- Yearly need: one. It closes the rear of an underwater robot's hull and carries electronics, connectors, four thrusters and the tether.
- Datum: wet face, hull axis; x port, y up.
- Ring ahead: 250 mm, bore 190; eight M5 threads on 236 mm from 22.5°; 4 mm dowel at 101°, 5 mm proud; own face seal at 223 mm.
- Twelve M10 x 1 fittings with 12 mm of thread, sealing on the wet face: (±11, -10), (±36, -10), (±58, -10), (±17, 66), (±48, 52), (68, 28), (-47, -34).
- Electronics rack: ends 15 mm inside the datum; M4 screws at (±22, 26) and (±22, -68).
- Thruster arms on the diagonals: M4 screws at radii 98 and 114, inner end at 90; 200 N lengthwise at radius 185.
- Tether anchor: M5 at (±11, 39), 670 N a screw, entering 8 mm.
- Ballast stud: M5 at (0, -66).
- Fresh water, 0.1 MPa.

Every outside connection meets here, and any through hole is a possible leak. Only the twelve ports and the ring's screws go through; the latter lie outside the ring's seal. All other threads are blind.

That sets the 15 mm floor. The anchor's threads are 9.5 mm deep and end, with core and drill point, 13.2 mm down, which leaves 1.8 mm. Pressure asks for far less: 1.24 × 0.1 × (88/15)² = 4 MPa before the holes. The floor also gives the fittings their 12 mm of thread.

The rim is 25 mm thick, where the arms' screws sit. A 200 N knock pulls an outer M4 with about 710 N, and its thread is 9.5 mm deep.

It is turned from 6061 bar with a 189.8 mm spigot to centre it in the ring, then milled. The counterbores' mouths are broken by 0.4 mm, since hands reach them.

The part in CadQuery (millimetres):

```python
"""Stern cap. z = 0 is the wet face; the rack stands on the floor of the recess."""

from math import cos, radians, sin
import cadquery as cq

HULL_D = 250
HULL_R = HULL_D / 2
CAP_T = 25
RING_BORE = 190
SLIP = 0.2
LEAD = 1  # lead-in chamfer of the large pieces
EDGE = 0.4  # broken edges at the seams
PILOT_L, RECESS_D, FLOOR_T = 5, 176, 15
CAP_BOLTS = 8
CAP_BOLT_R = 118
CAP_SINK = 9
DOWEL_D = 4
DOWEL_ANGLE = 101
DIAGONALS = (135, 45, 225, 315)  # seen from ahead: upper starboard, upper port, lower starboard, lower port
PORT_D = 10
POD_PORT_X, POD_PORT_Z = (-36, 36, -11, 11, -58, 58), -10  # one socket for each pod
PORTS = {"vent": (-48, 52), "switch": (-17, 66), "charge": (17, 66), "pressure": (48, 52), "relief": (68, 28), "tether": (-47, -34)}
STERN_TRIM_AT = (0, -66)
STUD_DEPTH = 8  # M5
ANCHOR_Z = 16
ANCHOR_BOLT_X, ANCHOR_BOLT_H, ANCHOR_DEPTH = 11, 23, 9.5  # M5 x 12
ARM_BOLT_R = (98, 114)
DECK_T = 3
TOP_DECK_Z = 9
LOW_DECK_Z = -54
TOP = TOP_DECK_Z + DECK_T
TAB_HOLE_X = 22
TAB_HOLE_H = 14
METRIC = {3: (0.5, 3.4, 5.5, 2.5), 4: (0.7, 4.5, 7, 3), 5: (0.8, 5.5, 8.5, 4), 6: (1, 6.6, 10, 5), 8: (1.25, 9, 13, 6)}


def polar(r, angle):
    return r * cos(radians(angle)), r * sin(radians(angle))


def turned(points):
    """A turned piece about the z axis, from its half section as (radius, z)."""
    return cq.Workplane("XZ").polyline(points).close().revolve(360, (0, 0, 0), (0, 1, 0))


def drilled_depth(d, depth):
    """How deep the core hole of a blind thread goes at full diameter."""
    return depth + 3 * METRIC[d][0]


def tapped(d, depth):
    """A blind tapped hole down from z = 0, with its core hole and drill point."""
    core, deep = (d - METRIC[d][0]) / 2, drilled_depth(d, depth)
    return turned([(0, 0), (d / 2, 0), (d / 2, -depth), (core, -depth), (core, -deep), (0, -deep - 0.6 * core)])


def placed(tool, points, z=0):
    """Copies of a tool at the given points, at height z."""
    return cq.Workplane("XY", origin=(0, 0, z)).pushPoints(points).eachpoint(lambda loc: tool.val().moved(loc))


def ring_of(count, r, start=0):
    return [polar(r, start + k * 360 / count) for k in range(count)]


FLIP = (0, 0, 0), (1, 0, 0), 180
CAP_HOLES = ring_of(CAP_BOLTS, CAP_BOLT_R, 180 / CAP_BOLTS)
ARM_HOLES = [polar(r, a) for a in DIAGONALS for r in ARM_BOLT_R]
ANCHOR_HOLES = [(side * ANCHOR_BOLT_X, ANCHOR_Z + ANCHOR_BOLT_H) for side in (-1, 1)]
DOWEL_HOLE = polar(CAP_BOLT_R, DOWEL_ANGLE)
STERN_PORTS = [*((x, POD_PORT_Z) for x in POD_PORT_X), *PORTS.values()]
AFT_HOLES = [(x, z) for z in (LOW_DECK_Z - TAB_HOLE_H, TOP + TAB_HOLE_H) for x in (-TAB_HOLE_X, TAB_HOLE_X)]
M4_DEPTH = 9.5
PILOT_R = (RING_BORE - SLIP) / 2
CAP_OUTSIDE = [(HULL_R - EDGE, 0), (HULL_R, EDGE), (HULL_R, CAP_T - EDGE), (HULL_R - EDGE, CAP_T),
               (PILOT_R, CAP_T), (PILOT_R, CAP_T + PILOT_L - LEAD), (PILOT_R - LEAD, CAP_T + PILOT_L)]
CAP_RECESS = [(RECESS_D / 2 + LEAD, CAP_T + PILOT_L), (RECESS_D / 2, CAP_T + PILOT_L - LEAD), (RECESS_D / 2, FLOOR_T + LEAD), (RECESS_D / 2 - LEAD, FLOOR_T)]
CAP_SINK_D = 9.5


def cap_fixing():
    """The holes by which the cap is screwed to its ring."""
    sink, clear = CAP_SINK_D / 2, METRIC[5][1] / 2
    # the counterbores' mouths lie open to the hand, and are broken
    screw = turned([(0, 0), (sink + EDGE, 0), (sink, EDGE), (sink, CAP_SINK), (clear, CAP_SINK), (clear, CAP_T), (0, CAP_T)])
    dowel = cq.Workplane("XY", origin=(*DOWEL_HOLE, CAP_T)).circle((DOWEL_D + SLIP) / 2).extrude(-(PILOT_L + 1))
    return placed(screw, CAP_HOLES).add(dowel)


cap = (
    turned([(0, 0), *CAP_OUTSIDE, *CAP_RECESS, (0, FLOOR_T)])
    .cut(cap_fixing())
    .cut(placed(tapped(4, M4_DEPTH).rotate(*FLIP), ARM_HOLES))
    .cut(placed(tapped(4, M4_DEPTH - 1), AFT_HOLES, FLOOR_T))
    .cut(placed(tapped(5, STUD_DEPTH).rotate(*FLIP), [STERN_TRIM_AT]))
    .cut(placed(tapped(5, ANCHOR_DEPTH).rotate(*FLIP), ANCHOR_HOLES))
    .cut(cq.Workplane("XY").pushPoints(STERN_PORTS).circle(PORT_D / 2).extrude(CAP_T))
)

result = cap
```
